This is the main plate of a 2 kg quadcopter: nearly everything else is screwed to it. Positions are from its centre, with X along the landing skids.

- Four arms lie on top along the diagonals. Each has M3 screws 54.5 and 73.5 mm out, 11 mm to either side of the diagonal.
- Two leg sockets sit below, centred at Y ±47. Each has four M3 threaded inserts on 30 (X) by 26 mm, which may stray a little.
- Four M3 posts for a battery tray hang at X ±28, Y ±23.
- Circuit boards stand in the middle on a 30.5 mm square of M3 holes.
- A hard landing pushes up with 30.5 N on each skid, 124 mm from the centre in Y and up to 126 mm in X.
- Used outdoors, in damp; keep it light.
- 2,000 a year.

The plate has to join four sets of screws in one plane and carry the legs' bending between them. With all the weight taken at the centre, the moment there is 30.5 × 124 = 3.8 N m. It enters through sockets 39 mm wide and has little room to spread, so only that width is counted: 39 × 2² / 6 = 26 mm³. A carbon-epoxy plate 2 mm thick then sees 3,780 / 26 = 145 MPa, well under the 400 MPa or so that a woven laminate bears in bending. Landings on the skids' ends add twist, still to be tested.

The outline is a 134 mm square with its corners cut by 22 mm. That leaves 7 mm from the outermost socket screws to the edge, and 5.7 mm from the outer arm screws to the cut corner. It is routed flat, so every hole comes from one setting and the arms line up.

Holes are 3.2 mm for M3, but 3.4 mm over the sockets, where the inserts stray more than routed holes do. A 16 mm hole lies over each socket. The middle stays closed, because the boards stand here.

CAD program (CadQuery, mm):

```python
"""Lower plate."""

import math

import cadquery as cq

M3_CLEAR = 3.2
M3_WIDE = 3.4  # over the inserts, which stray more than a routed hole
ARM_ANGLES = (45, 135, 225, 315)
POST_R, BOLT_R, BOLT_PITCH = 54.5, 73.5, 22
PLATE_W, PLATE_CUT, PLATE_T, PLATE_ROUND = 134, 22, 2, 2
BOARD_PITCH = 30.5  # standard M3 pattern of flight controllers and power boards
LEG_HOLE = 16  # in the lower plate, over each socket
TRAY_PITCH = (56, 46)
FLANGE_Y, FLANGE_PITCH = 47, (30, 26)


def pair(r, pitch):
    """Two places across an arm."""
    return [(r, -pitch / 2), (r, pitch / 2)]


def on_arms(r):
    """A pair of screws on each of the four arms."""
    return [
        (x * math.cos(a) - y * math.sin(a), x * math.sin(a) + y * math.cos(a))
        for a in map(math.radians, ARM_ANGLES)
        for x, y in pair(r, BOLT_PITCH)
    ]


def grid(pitch_x, pitch_y, y=0):
    return [(i * pitch_x / 2, y + j * pitch_y / 2) for i in (-1, 1) for j in (-1, 1)]


POSTS, BOLTS, TRAY_POSTS = on_arms(POST_R), on_arms(BOLT_R), grid(*TRAY_PITCH)
SOCKET_SCREWS = grid(*FLANGE_PITCH, -FLANGE_Y) + grid(*FLANGE_PITCH, FLANGE_Y)


def octagon(width, cut):
    """A square plate with its corners cut off."""
    return (
        cq.Workplane("XY")
        .rect(width, width)
        .extrude(PLATE_T)
        .edges("|Z")
        .chamfer(cut)
        .edges("|Z")
        .fillet(PLATE_ROUND)
    )


plate = (
    octagon(PLATE_W, PLATE_CUT)
    .faces(">Z")
    .workplane(origin=(0, 0, PLATE_T))
    .pushPoints(POSTS + BOLTS + TRAY_POSTS + grid(BOARD_PITCH, BOARD_PITCH))
    .hole(M3_CLEAR)
    .pushPoints(SOCKET_SCREWS)
    .hole(M3_WIDE)
    .pushPoints([(0, -FLANGE_Y), (0, FLANGE_Y)])
    .hole(LEG_HOLE)
)

result = plate
```
